Inside the thin steel cup of a small strain wave gear, four M2 cap screws of class 12.9 hold the cup's boss to a shaft. I need the piece that goes under their heads and spreads their force over the boss.

The boss is 12.5 mm across. Its six holes lie on a 9 mm circle, 60° apart. Four are for the screws, whose heads are 3.8 mm across. The other two, opposite each other, hold 2.5 mm dowels that stand 3.3 mm proud of the boss. Only 0.65 mm of metal is left outside each screw hole.

Each screw pulls with 1.6 kN. The cup is 19.6 mm wide inside and the screws are 8 mm long, with at least 4 mm wanted in the shaft beyond the 1.7 mm boss. Grease surrounds everything. Annual need: six.

Each head presses on (3.8² − 2.2²) × π/4 = 7.5 mm², so 1.6 kN makes 212 MPa. Soft sheet would creep and lose the pull. I take hard 301 strip and have it laser-cut, which needs no tool for six pieces.

It is a flat disc of 14 mm. The heads reach 12.8 mm across the circle, so all four are fully supported, and the cup's wall stays 2.8 mm away. No centre hole is needed.

At 1.5 mm thick it bridges the boss's thin edges and still leaves 8 − 1.5 − 1.7 = 4.8 mm of screw in the shaft.

The four screw holes are 2.2 mm. The two dowel holes are 2.7 mm, so the dowels pass clear and locate only cup and shaft.

The part in FreeCAD (millimetres):

```python
"""Clamp ring."""

import math
import FreeCAD as App
import Part
from FreeCAD import Vector

CLEAR = {2: 2.2, 2.5: 2.9, 3: 3.4}
BOSS_PCD = 9
CLAMP_RING_D, CLAMP_RING_T, RING_DOWEL_D = 14, 1.5, 2.7  # hard strip; the dowels pass clear through it
BOSS_HOLES = [(BOSS_PCD / 2 * math.cos(math.radians(a)), BOSS_PCD / 2 * math.sin(math.radians(a))) for a in range(0, 360, 60)]
BOSS_DOWELS = BOSS_HOLES[::3]
BOSS_SCREWS = [hole for hole in BOSS_HOLES if hole not in BOSS_DOWELS]


def holes(d, points):
    return [Part.makeCylinder(d / 2, CLAMP_RING_T + 2, Vector(x, y, -1)) for x, y in points]


ring = Part.makeCylinder(CLAMP_RING_D / 2, CLAMP_RING_T)
ring = ring.cut(holes(CLEAR[2], BOSS_SCREWS))
ring = ring.cut(holes(RING_DOWEL_D, BOSS_DOWELS))

result = ring
Part.show(result)
```
